- Small gear on the motor of a quadcopter's rotor drive.
- It drives an acetal wheel of 66 teeth: module 0.4, pressure angle 20 degrees, profile shift -0.3, face 4 mm wide. Shaft centres are 15.4 apart.
- The wheel can float 0.2 mm along its axis.
- The motor shaft is 2 mm across with a straight knurl, 2.02 at its mean. Its end stands 0.5 above the wheel's upper face.
- Speed up to 30,600 rpm, torque about 7 mN m, and about 22 mN m for a moment when the rotor jams.
- No grease is renewed in its life. 400,000 a year.

The centre distance settles the count: 2 x 15.4 / 0.4 - 66 = 11 teeth, for a ratio of 6. So few teeth would be undercut by a standard cutter. A profile shift of +0.3 thickens their roots and balances the wheel's -0.3, so the centres stay at 15.4.

The tooth force is 7 / 2.2, about 3 N, and 10 N in a jam. Brass carries that easily, runs well against acetal and cuts fast from bar: drilled, reamed, turned and parted, then hobbed.

I make it 5 mm wide, half a millimetre beyond the wheel on each side, so the float never takes a tooth out of mesh. The 2 mm bore presses on the knurl, with a small cone to lead it on. Between bore and tooth root 0.8 mm of metal remains. A flat anvil presses it flush with the shaft's end, which sets its height without a gauge.

The model, in CadQuery:

```python
"""Pinion. Pressed on by a flat anvil, until that meets the end of the motor's shaft."""

import math
import cadquery as cq

MODULE = 0.4
PINION_TEETH = 11
SHIFT = 0.3
MOTOR_SHAFT = 2
PINION_FACE = 5


def tan(degrees):
    return math.tan(math.radians(degrees))


def polar(r, degrees):
    return r * math.cos(math.radians(degrees)), r * math.sin(math.radians(degrees))


def teeth(count, shift, backlash, phase):
    """The outline of an involute spur gear with a pressure angle of 20 degrees."""
    pitch = MODULE * count / 2
    base, tip, root = pitch * math.cos(math.radians(20)), pitch + MODULE * (1 + shift), pitch - MODULE * (1.25 - shift)
    involute = lambda r: math.sqrt(max(r * r / base ** 2 - 1, 0)) - math.acos(min(base / r, 1))
    half = lambda r: math.degrees((MODULE * (math.pi / 2 + 2 * shift * tan(20)) - backlash) / (2 * pitch) + involute(pitch) - involute(r))
    start = max(base, root)
    middle = 0.6 * start + 0.4 * tip
    outline = cq.Workplane("XY").moveTo(*polar(root, phase * 360 / count - half(root)))
    for k in range(count):
        a = (k + phase) * 360 / count
        if start > root:
            outline = outline.lineTo(*polar(start, a - half(start)))
        outline = (
            outline.threePointArc(polar(middle, a - half(middle)), polar(tip, a - half(tip)))
            .lineTo(*polar(tip, a + half(tip)))
            .threePointArc(polar(middle, a + half(middle)), polar(start, a + half(start)))
        )
        if start > root:
            outline = outline.lineTo(*polar(root, a + half(root)))
        if k < count - 1:
            outline = outline.lineTo(*polar(root, a + 360 / count - half(root)))
    return outline.close()


pinion = (
    teeth(PINION_TEETH, SHIFT, 0.02, 0)
    .extrude(PINION_FACE)
    .faces(">Z")
    .workplane(origin=(0, 0, 0))
    .hole(MOTOR_SHAFT)
    .cut(cq.Workplane(obj=cq.Solid.makeCone(MOTOR_SHAFT / 2 + 0.2, MOTOR_SHAFT / 2 - 0.1, 0.3)))
)

result = pinion
```
